When the user of a hose reel eases the hose, its spool must catch; a further short pull must free it. This ring turns with the spool against a pawl on the frame. The pawl's pin lies 110 mm from the axle, its tip (radius 3 mm) reaches 43 mm from the pin, and a spring points it at the axle from either side. The ring sits on a 31.7 mm axle seat against a flat disc, behind which are four M6 threads in a 66 x 38 mm rectangle. The pawl lies 11.8 to 21.8 mm off the disc. Seen from the disc, anticlockwise from the rectangle's long axis, the pawl stands at 175° with the hose home and moves on anticlockwise as hose is pulled. Over those first 71° it must not latch; after that, it must hold somewhere in every half turn against 24 N m. Greased, outdoors, 1,500 a year.

Two toothed arcs with two gaps do both jobs. Over the teeth the root radius is 80 mm, 30 mm from the pin, so the 43 mm pawl can't swing through and latches. The gaps go down to 62 mm radius, leaving the pawl 5 mm free to return to centre.

The arcs start at 68° and 248°, just past the stretch that must stay free. Each has five teeth at 15°, with ramps for pulling out and steep faces for holding. Behind the fifth the pawl drops into the gap, so there are four holding places in each half turn.

The shape suits a sand casting in iron, with 1.5° draft and fillets, then faced, bored, drilled and zinc plated. The toothed part is 12 mm thick and covers the whole pawl; a 94 mm hub fills the 10 mm left to the disc. Four M6 bolts at 38 mm radius carry about 160 N each.

CAD program (OpenSCAD, mm):

```openscad
/*
Lock ring. z = 0 is the face away from the disc, which lies at z = 22.
Bolted through the disc to the hub flange, so that the latch's blow passes no key.
*/

$fn = 96;

M6_HOLE = 6.6;
HUB_BOLTS = [66, 38];
HUB_BORE = 32;
LOCK_T = 12;
LOCK_HUB_D = 94;
LOCK_H = 22;
LOCK_DRAFT = 1.5;
GAP_R = 62;
ROOT_R = 80;
TIP_R = 88;
TEETH = 5;
TOOTH_ARC = 15;
TOOTH_LAND = 2;
TEETH_FROM = 68; // a gap faces the pawl with the hose home and over the next 71 degrees, where the spool also stops with the hose all out
CORNER_R = 1.5;
HUB_FILLET = 4;
ARC_STEP = 2; // degrees per facet of the outline
eps = 0.01;

function polar(r, angle) = r * [cos(angle), sin(angle)];

// An arc is [centre, radius, from, to]; the radius is negative in an inner corner.
function corner(a, b, c) =
    let (
        u = b - a,
        v = c - b,
        turn = atan2(cross(u, v), u * v),
        from = atan2(u.y, u.x) - 90,
        r = sign(turn) * CORNER_R
    )
    [b - polar(r / cos(turn / 2), from + turn / 2), r, from, from + turn];

// One arc of teeth and the gap that follows it
function teeth_and_gap(first) =
    let (
        last = first + TOOTH_ARC * TEETH,
        teeth = [
            for (k = [1:TEETH])
                let (end = first + TOOTH_ARC * k)
                each [polar(TIP_R, end - TOOTH_LAND), polar(TIP_R, end), polar(ROOT_R, end)]
        ],
        points = [
            polar(GAP_R, first),
            polar(ROOT_R, first),
            for (i = [0:len(teeth) - 2]) teeth[i],
            polar(GAP_R, last)
        ],
        foot_r = GAP_R + CORNER_R,
        foot = asin(CORNER_R / foot_r)
    )
    [
        [polar(foot_r, first - foot), -CORNER_R, first - foot, first - 90],
        for (i = [1:len(points) - 2]) corner(points[i - 1], points[i], points[i + 1]),
        [polar(foot_r, last + foot), -CORNER_R, last + 90, last + foot],
        [[0, 0], GAP_R, last + foot + ARC_STEP, first + 180 - foot - ARC_STEP]
    ];

function outline(inset) = [
    for (first = [TEETH_FROM, TEETH_FROM + 180])
        for (arc = teeth_and_gap(first))
            let (sweep = arc[3] - arc[2], n = ceil(abs(sweep) / ARC_STEP))
            for (k = [0:n])
                arc[0] + polar(arc[1] - inset, arc[2] + sweep * k / n)
];

module toothed_plate() {
    bottom = outline(0);
    top = outline(LOCK_T * tan(LOCK_DRAFT));
    n = len(bottom);
    polyhedron(
        points = [
            for (p = bottom) [p.x, p.y, 0],
            for (p = top) [p.x, p.y, LOCK_T]
        ],
        faces = [
            [for (i = [0:n - 1]) i],
            [for (i = [0:n - 1]) 2 * n - 1 - i],
            for (i = [0:n - 1])
                let (j = (i + 1) % n)
                [i, n + i, n + j, j]
        ],
        convexity = 10
    );
}

// Drafted hub, with the fillet at its foot on the plate
module hub() {
    slope = atan(1 / LOCK_H);
    fillet_z = LOCK_T + HUB_FILLET;
    fillet_x = LOCK_HUB_D / 2 + 1 - fillet_z / LOCK_H + HUB_FILLET / cos(slope);
    steps = 24;
    rotate_extrude($fn = 192)
        polygon([
            [0, 0],
            [fillet_x, 0],
            for (k = [0:steps])
                [fillet_x, fillet_z] + polar(HUB_FILLET, 270 - (90 - slope) * k / steps),
            [LOCK_HUB_D / 2, LOCK_H],
            [0, LOCK_H]
        ]);
}

// Two arcs of teeth to latch on, and two gaps in which the pawl turns over. Each arc ends in a step, off which the pawl snaps. Greased.
module lock_casting() {
    union() {
        toothed_plate();
        hub();
    }
}

difference() {
    lock_casting();
    translate([0, 0, -eps])
        cylinder(d = HUB_BORE, h = LOCK_H + 2 * eps);
    for (x = [-1, 1], y = [-1, 1])
        translate([x * HUB_BOLTS.x / 2, y * HUB_BOLTS.y / 2, -eps])
            cylinder(d = M6_HOLE, h = LOCK_H + 2 * eps);
}
```
